- Three of these span an electronics case and carry two circuit boards side by side above the power stage. Wiring hangs beneath.
- Datum: the bracket's middle; x across the case, z up from the ledges it rests on.
- Ledges: one on each side rail, inner edges x = ±81.8, M3 threads at x = ±88. The rails' uprights are at x = ±95.6.
- Boards: undersides at z = 8, M3 screws at x = ±8 and ±76.
- Wire holders snap in from below at x = -64, -32, 24 and 64, all four under the front bracket and fewer under the others. Each needs a 4.8 mm hole in 1.2 mm sheet, and its tip stands 4.2 mm above z = 0.
- Wire bundles, 6.4 mm thick, pass with their middles at z = -11. A hot resistor's top is at z = -12 under the middle bracket.
- Load: pressing plugs home, taken as 50 N at mid-span.
- Dry air inside the case; 4,500 a year.

With 50 N in the middle of a 176 mm span, the bending moment is 50 x 176 / 4 = 2,200 N·mm. A flat strip 20 mm wide and 1.2 mm thick would see 2,200 / 4.8 = 458 MPa and stay bent. Folding down two edges to make a channel 8 mm deep brings this to about 2,200 / 38 = 58 MPa.

The flanges end at z = -6.8, 1 mm above the wire bundles. They also stop at x = ±80, short of the ledges, so that the flat ears at both ends lie directly on the rails. The ears have 4 mm holes for M3 screws, to allow for rails that stand slightly off.

Four 4.2 mm holes take pressed-in standoffs for the boards, and four 4.8 mm holes take the wire holders. All three brackets have the full set, so one part serves every place.

It is laser-cut and bent from galvanised sheet, which needs no painting inside the case.

The part in OpenSCAD (millimetres):

```openscad
// Cross bracket.

$fn = 96;

eps = 0.01;
T = 1.2;  // sheet
R = 1.2;  // inside bend radius
BEND = T + R;
LOOSE3 = 4;
POST = 4.2;
BRACKET = [186, 20, 8];
BRACKET_EAR = 13;
BRACKET_X = 88;
SADDLE_X = [-64, -32, 24, 64];
SNAP_HOLE = 4.8;
UPPER_X = 42;
UPPER_POST = 34;
BRACKET_POSTS = [for (s = [-1, 1], k = [-1, 1]) s * UPPER_X + k * UPPER_POST];

length = BRACKET[0];
width = BRACKET[1];
depth = BRACKET[2];

// Block from bottom to top, with its two top corners rounded.
module arch(w, bottom, top, r) {
    hull() {
        for (s = [-1, 1])
            translate([s * (w / 2 - r), top - r])
                circle(r);
        translate([-w / 2, bottom])
            square([w, 1]);
    }
}

// Section of the bent sheet, open at the bottom.
module folded() {
    difference() {
        arch(width, T - depth, T, BEND);
        arch(width - 2 * T, T - depth - eps, 0, R);
    }
}

module holes(places, d) {
    for (x = places)
        translate([x, 0, 0])
            cylinder(d = d, h = 4 * T, center = true);
}

difference() {
    union() {
        rotate([90, 0, 90])
            linear_extrude(length - 2 * BRACKET_EAR, center = true)
                folded();
        translate([-length / 2, -width / 2 + BEND, 0])
            cube([length, width - 2 * BEND, T]);
    }
    holes([-BRACKET_X, BRACKET_X], LOOSE3);
    holes(SADDLE_X, SNAP_HOLE);
    holes(BRACKET_POSTS, POST);
}
```
